A micrometer's spindle slides and turns in this bush just behind the measuring gap. All lengths run rearward from the front face of its housing.

1. Spindle: hardened steel, 6.48 mm h5. Diametral play 0.02 to 0.04 mm.
2. Housing: steel sleeve, 8.5 mm bore, 13.5 mm deep, front face 11 mm across.
3. The spindle's thread runs in a nut that starts 44 mm behind the face. The bush must share the nut's axis, which may differ slightly from the housing bore's.
4. At full opening the spindle's hard surface starts 2.5 mm in front of the face. The bush may not reach beyond that.
5. A 3 mm lock point comes in from one side at 8.3 mm and presses the spindle across the bush with 370 N.
6. Light oil, some coolant mist, hand speed.

We need 4,000 a year.

Alignment with the nut decides the fit. A pressed bush would copy the housing's error, so this one is bonded: 8.42 mm in the 8.5 mm bore leaves 0.08 mm to line it up on a mandrel while it cures.

It is turned from free-cutting steel, cross drilled, and reamed last to 6.5 mm H6, so no burr from drilling is left in the bore. With the h5 spindle the play is 0.020 to 0.035 mm. The steel is blackened, with the bore masked.

A flange 11 mm across and 0.8 mm thick seats on the housing's face and sets the depth. With the 13 mm body it makes a guide 13.8 mm long, and the lock's 370 N spreads to only about 4 MPa. The 3.8 mm cross hole clears the lock point by 0.4 mm all round.

The model, in CadQuery:

```python
"""Guide bush."""

import cadquery as cq

GUIDE_D = 6.5
LEAD = 0.3
BOSS_FROM = 28.7
SPIGOT_D = 11
FLANGE_D, FLANGE_T = 11, 0.8
BUSH_D = 8.5
BUSH_L = 13
BUSH_BOND = 0.08
LOCK_X = 37
POINT_HOLE = 3.8


def cross_hole(d, at):
    """The way of the clamp screw's point through one wall of a round piece."""
    return cq.Workplane("YZ", origin=(0, 0, at)).circle(d / 2).extrude(SPIGOT_D)


bore, seat, flange = GUIDE_D / 2, (BUSH_D - BUSH_BOND) / 2, FLANGE_D / 2
bush = (
    cq.Workplane("XZ")
    .polyline([
        (bore, -FLANGE_T), (flange - LEAD, -FLANGE_T), (flange, LEAD - FLANGE_T), (flange, 0), (seat, 0),
        (seat, BUSH_L - LEAD), (seat - LEAD, BUSH_L), (bore + LEAD, BUSH_L), (bore, BUSH_L - LEAD),
    ])
    .close()
    .revolve(360, (0, 0, 0), (0, 1, 0))
    .cut(cross_hole(POINT_HOLE, LOCK_X - BOSS_FROM))
)

result = bush
```
